A child can bend a toy robot's left elbow and leave it at any angle. This is the rear half of the forearm shell, which closes round elbow and fist. Datum: the elbow axis, on the plane between front and rear halves.

- Upper arm: a knuckle 21 mm across and 25 wide, with an 8 mm pin at each end. Its neck goes up, 24.4 wide, with its rear face 10.2 behind the plane.
- A rubber ring, 8 mm bore and 1.5 cord, sits on each pin 17.2 from the middle and must be squeezed for friction.
- Travel: straight to 28° forward. The rear half stops the arm when straight.
- Fist: a neck 16 wide and 18 deep at 53.5 below, its sides leaning in 1° from the plane to front and rear, with a flange 21 wide from 51.1 to 47.5 below. It does not turn.
- Front half: posts at 11 either side, 32 below, with 2.1 mm holes for 2.6 x 8 tapping screws with 4.9 mm heads; their tips are 5.2 across and stand 1 proud.

100,000 a year.

Bearing and friction are kept apart. On each side an inner rib is bored 8.24 mm and carries the pin. An outer rib is bored 10.4 mm round the rubber ring, which measures 11 mm on its pin. That squeezes the cord by 0.3 of its 1.5 mm, enough for steady friction without flattening it. Each bore is half in this shell and half in the front one, so arm and rings are simply laid in.

A cross rib above the elbow lies 10.25 mm behind the joint. The arm's neck comes to rest on it when straight, so the thin rim takes no load.

The lower end has a notch for the fist's neck. It is 0.15 mm clear on each side at its floor and 0.47 mm at the parting plane, as its sides lean 3° where the mould's halves shut, and the neck's only 1°. The fist's flange lies inside and can't pull out. Two screw wells open to the rear, out of sight from the front. The shell is ABS, 1.8 mm thick, injection moulded in a straight pull.

The part in CadQuery (millimetres):

```python
"""Forearm back. From the elbow's middle, x runs outward along its axis, y up the arm and z forward.

The half is drawn on the side of +z, and flipped to the rear at the end.
"""

import math
import cadquery as cq

WALL = 1.8
DRAFT, BOSS_DRAFT, SHUT_DRAFT = 1, 0.75, 3  # the last for edges beside which the mould's halves shut on each other
UNDER = 2  # a notch begins this far behind the parting plane
CLEAR = 2.8
POST, WELL, BOSS, FLOOR, SPIGOT = 5.2, 5.4, 7.6, 2, 1  # a post's tip enters the boss of the other half
KNUCKLE_R, KNUCKLE_W, ELBOW_PIN, ELBOW_RING_X = 10.5, 12.5, 8, 17.2
FOREARM = [(0, -53.8), (17, -52.9, 3), (21.5, -38, 30), (24, -4, 60), (24, 30), (0, 30)]
FOREARM_TOP = [(-35, 5), (0, 14.5, 60), (35, 17), (35, 45), (-35, 45)]
FOREARM_SCREWS = [(-11, -32, 1), (11, -32, 1)]
WRIST_R, WRIST_D, CUFF_Y = 8, 9, -53.5


def oblong(x0, x1, y0, y1):
    return [(x0, y0), (x1, y0), (x1, y1), (x0, y1)]


def outline(corners, inset=0, z=0):
    """The closed wire through counterclockwise corners (x, y, radius), moved inward by inset. A side along x = 0 stays there."""
    points, count = [cq.Vector(c[0], c[1], z) for c in corners], len(corners)
    ways = [(points[(k + 1) % count] - points[k]).normalized() for k in range(count)]
    moves = [0 if corners[k][0] == corners[(k + 1) % count][0] == 0 else inset for k in range(count)]
    ends = []
    for k, corner in enumerate(corners):
        a, b = ways[k - 1], ways[k]
        sine = a.cross(b).z
        point = points[k] + (b * moves[k - 1] - a * moves[k]) * (1 / sine)
        if len(corner) > 2:
            r, half = max(corner[2] - inset * math.copysign(1, sine), 0.3), a.getAngle(b) / 2
            reach = r * math.tan(half)
            middle = point + (b - a).normalized() * (r * (1 / math.cos(half) - 1))
            ends.append((point - a * reach, middle, point + b * reach))
        else:
            ends.append((point,))
    edges = []
    for k, end in enumerate(ends):
        if len(end) > 1:
            edges.append(cq.Edge.makeThreePointArc(*end))
        edges.append(cq.Edge.makeLine(end[-1], ends[(k + 1) % count][0]))
    return cq.Wire.assembleEdges(edges)


def prism(corners, base, top, draft, size_at):
    """A drafted extrusion. The outline has its size at the height size_at."""
    slope = math.tan(math.radians(draft))
    wires = [outline(corners, (z - size_at) * slope, z) for z in (base, top)]
    return cq.Workplane(obj=cq.Solid.makeLoft(wires, True))


def rib(corners, base, top=80):
    """A rib that hangs from a shell down to base, where it has its size."""
    return prism(corners, base, top, -BOSS_DRAFT, base)


def notch(corners, top):
    """An opening in a shell's rim. Its edges lean, and the mould's halves shut beside them."""
    return prism(corners, -UNDER, top, SHUT_DRAFT, top * (1 - DRAFT / SHUT_DRAFT))


def boss(x, y, level):
    start = level - SPIGOT
    grown = (80 - start) * math.tan(math.radians(BOSS_DRAFT))
    return cq.Workplane(obj=cq.Solid.makeCone(BOSS / 2, BOSS / 2 + grown, 80 - start, cq.Vector(x, y, start)))


def well(x, y, level):
    """The screw's well, its hole through the floor, and the socket for the other half's post."""
    grown = (90 - level) * math.tan(math.radians(BOSS_DRAFT))
    return (
        cq.Workplane("XZ", origin=(x, y, level))
        .polyline([
            (0, -SPIGOT - 0.5), (POST / 2 + 0.15, -SPIGOT - 0.5), (POST / 2 + 0.05, 0), (CLEAR / 2, 0),
            (CLEAR / 2, FLOOR), (WELL / 2, FLOOR), (WELL / 2 + grown, 90 - level), (0, 90 - level),
        ])
        .close()
        .revolve(360, (0, 0), (0, 1))
    )


def elbow_ribs():
    return [
        rib(oblong(*sorted((side * x, side * (x + 1.5))), -8, 8), 0)
        for side in (-1, 1)
        for x in (KNUCKLE_W + 0.4, ELBOW_RING_X - 0.75)
    ]


def elbow_bores():
    """A plain bearing, and a seat that squeezes the friction ring by a fifth."""
    bore = (
        cq.Workplane("XY")
        .polyline([
            (KNUCKLE_W - 1, 0), (KNUCKLE_W - 1, ELBOW_PIN / 2 + 0.12),
            (ELBOW_RING_X - 1.4, ELBOW_PIN / 2 + 0.12), (ELBOW_RING_X - 1.35, ELBOW_PIN / 2 + 1.2),
            (ELBOW_RING_X + 1.4, ELBOW_PIN / 2 + 1.2), (ELBOW_RING_X + 1.5, 0),
        ])
        .close()
        .revolve(360, (0, 0), (1, 0))
    )
    return [bore, bore.mirror("YZ")]


def forearm_skin(inset):
    return (
        cq.Workplane("XY")
        .add(outline(FOREARM, inset))
        .toPending()
        .revolve(360, (0, 0), (0, 1))
        .rotate((0, 0, 0), (0, 1, 0), 90)
    )


def forearm_openings():
    cuff = oblong(-WRIST_R - 0.15, WRIST_R + 0.15, CUFF_Y - 2, CUFF_Y + 4)
    return [notch(FOREARM_TOP, 25), notch(cuff, WRIST_D + 0.15), *elbow_bores()]


stop = rib(oblong(-6, 6, 9.5, 10.8), KNUCKLE_R - 0.25)  # the straight arm bears on it

# the room inside, less the ribs and screw bosses
room = forearm_skin(WALL)
for part in (stop, *elbow_ribs(), *(boss(*s) for s in FOREARM_SCREWS)):
    room = room.cut(part)

front = cq.Workplane("XY").box(200, 200, 100, centered=(True, True, False))
half = forearm_skin(0).intersect(front).cut(room)
for hollow in (*forearm_openings(), *(well(*s) for s in FOREARM_SCREWS)):
    half = half.cut(hollow)

result = half.mirror("XY")
```
